- Holds the outer ring of a thin crossed roller bearing against a housing shoulder.
- Datum: the bearing's free end face, on its axis.
- Bearing: 81 mm outside, 5 mm wide. Its inner ring turns; touch nothing inside 78.6 mm.
- Housing: grips the first 2 mm of the bearing beyond the shoulder. Around the rest is a female thread, M85 x 0.75, that ends in a relief groove 1.9 to 3 mm behind the datum.
- Outward, a flange turns 1.8 mm from the datum. In that space a felt ring, 84 x 80.6 x 1.3 mm, is glued to this part and must be squeezed by a fifth to a third.
- Load: 100 N along the axis and up to 24 N m of tilt.
- Must come out with a hand tool before a new bearing goes in. 20 yearly.

There is no room outside the bearing for screws, so the cap is itself the screw: a ring threaded M85 x 0.75, with a skirt that reaches 2.5 mm back over the bearing. The skirt's 81.2 mm bore clears the outer ring and leaves 1.9 mm to the thread's crest.

The felt sets the lip. At 0.9 mm thick it leaves a 0.9 mm gap, and 1.3 mm felt is squeezed by 31%. The lip's bore is 78.6 mm, so it overlaps the outer ring by 1.2 mm and misses the inner one. A lip and skirt this thin call for steel; I use 42CrMo4, turned from tube in one chucking so that thread and lip run true, then blackened.

A peg spanner turns the cap. Notches in the rim, open to the outside and reaching in to 83 mm diameter, would not cut into the clamping lip. But once the cap is in, the crests of the housing's thread, at 84.2 mm, would leave only 0.6 mm of each notch free: no usable peg enters, and the cap could be neither tightened nor taken out.

So the cap has four slots that open inward, 2 mm wide and milled 1.2 mm deep, right through the 0.9 mm lip, from its bore out to 82 mm diameter. They take 3% of the clamping edge. The spanner is a tube, to pass round the hub in the bearing, and has four 1.8 mm pins on an 80 mm circle, which leaves them 0.1 mm of play all round, 0.8 mm long to stay off the bearing. The felt covers part of the slots, so it is glued on after tightening and peeled off first. Use a single drop of thread lock; all round a thread this wide, it would hold harder than the slots can turn.

The model, in CadQuery:

```python
"""Bearing cap. Screws into the case, M85 x 0.75 with thread lock.

The origin is on the lip's outer face, 0.9 mm outward of the bearing's free end face, and z points toward the bearing.
"""

import cadquery as cq

LEAD_IN = 0.3
ROLLER_OUTER_LAND = 78.6
CAP_THREAD = 85
CAP_L = 3.4
CAP_LIP = 0.9
CAP_BORE = 81.2
CAP_SLOTS, CAP_SLOT_W, CAP_SLOT_R, CAP_SLOT_DEPTH = 4, 2, 41, 1.2  # right through the lip, for a peg spanner


def turned(*profile):
    """A half section through (diameter, z) points, revolved about z."""
    return (
        cq.Workplane("XZ")
        .polyline([(d / 2, z) for d, z in profile])
        .close()
        .revolve(360, (0, 0, 0), (0, 1, 0))
    )


cap = turned(
    (ROLLER_OUTER_LAND, 0),
    (CAP_THREAD, 0),
    (CAP_THREAD, CAP_L - LEAD_IN),
    (CAP_THREAD - 2 * LEAD_IN, CAP_L),
    (CAP_BORE, CAP_L),
    (CAP_BORE, CAP_LIP),
    (ROLLER_OUTER_LAND, CAP_LIP),
)

slots = (
    cq.Workplane("XY")
    .polarArray(CAP_SLOT_R - CAP_SLOT_W, 0, 360, CAP_SLOTS)
    .slot2D(2 * CAP_SLOT_W, CAP_SLOT_W)  # its inner end lies in the bore
    .extrude(CAP_SLOT_DEPTH)
)

result = cap.cut(slots)
```
